- A hand brake must slow a cable drum, and hold it in any position against 16 N m. This wheel turns with the drum's shaft and takes the braking.
- Datum: the outer face of the reel's side plate, measured outward along the shaft.
- Shaft: 20 mm, with a 5 mm cross hole for a spring pin, 28 mm long, at 8 mm.
- Shoe: phosphor bronze, 6 mm thick along the shaft, centred at 14 mm. A lever presses it radially inward with 1.25 kN when tightened to 1.5 N m, and in proportion when tightened further. Its working face will be cut to suit the wheel.
- Drag pad: a flat bronze ring, sprung with 130 N against the wheel's inner end face at 4 mm.
- Room: a chamber 30.6 mm across and 20.5 mm deep.
- Friction of about 0.29 dry and 0.2 wet. Rain can get in.
- 300 a year.

On a plain 30 mm rim the shoe would give 1,250 × 0.29 × 0.015 = 5.4 N m, a third of what is asked, and the chamber allows no larger wheel. So I turn a vee groove with flanks at 18°. It wedges the shoe and multiplies its force by 1 / sin 18° = 3.2. With the shoe's nose cut to a radius of 12.5 mm, 1 mm clear of the groove's root, the flanks meet at a mean radius of 13.75 mm, and that gives 16 N m dry.

Wet, the same 1.25 kN holds only 11 N m, and the drum would run away. In rain the lever must be tightened to 2.2 N m: its 1.83 kN then hold 16 N m again. The user's instructions have to say so.

The groove is centred at 14 mm, 3 mm wide at its root and 5.3 mm at the rim. Its root radius of 11.5 mm leaves 1.5 mm of wall over the bore.

The wheel runs from 4 to 20 mm. Its inner end is a plain flat face for the drag pad. The 5 mm pin hole at 8 mm stays 0.9 mm clear of the groove. The pin ends 1 mm under the rim, so it presses each wall with 670 N on 5 × 4 mm, or 33 MPa.

Stainless 303 keeps the friction faces free of rust.

The part in build123d (millimetres):

```python
"""Brake wheel. Pinned on the drum shaft. Its vee multiplies the shoe's force by 3.2."""

from math import radians, tan
from build123d import *

NY = (0, -1, 0)
JOURNAL_D = 20
BRAKE_AT = 14
BRAKE_WHEEL_D = 30
BRAKE_WHEEL_Z = (4, 20)
BRAKE_PIN_Z = 8
VEE_ROOT_R = 11.5
VEE_ROOT_W = 3
VEE_FLANK = 18


def half_section(points):
    """The face through (r, z) points; a third number chamfers that corner."""
    outline = []
    for k, p in enumerate(points):
        here = Vector(p[0], 0, p[1])
        if len(p) == 2:
            outline.append(here)
        else:
            outline += [here + (Vector(q[0], 0, q[1]) - here).normalized() * p[2] for q in (points[k - 1], points[(k + 1) % len(points)])]
    return Face(Wire.make_polygon(outline))


def turned(*points, mode=Mode.ADD):
    revolve(half_section(points), Axis.Z, mode=mode)


def bored(spots, into, *profile):
    """A stepped hole at each spot: profile is (diameter, depth) from the mouth inward."""
    tool = Solid.revolve(half_section([(0, profile[0][1]), *((d / 2, z) for d, z in profile), (0, profile[-1][1])]), 360, Axis.Z)
    add([Plane(p, z_dir=into).location * tool for p in spots], mode=Mode.SUBTRACT)


def holes(spots, into, d, depth):
    bored(spots, into, (d, 0), (d, depth))


def vee_half_width(r):
    return VEE_ROOT_W / 2 + (r - VEE_ROOT_R) * tan(radians(VEE_FLANK))


r, (z0, z1) = BRAKE_WHEEL_D / 2, BRAKE_WHEEL_Z
vee = [(r, BRAKE_AT - vee_half_width(r)), (VEE_ROOT_R, BRAKE_AT - VEE_ROOT_W / 2), (VEE_ROOT_R, BRAKE_AT + VEE_ROOT_W / 2), (r, BRAKE_AT + vee_half_width(r))]
with BuildPart() as p:
    turned((JOURNAL_D / 2 + 0.02, z0), (r, z0, 0.3), *vee, (r, z1, 0.3), (JOURNAL_D / 2 + 0.02, z1))
    holes([(0, r, BRAKE_PIN_Z)], NY, 5, 2 * r)

result = p.part
```
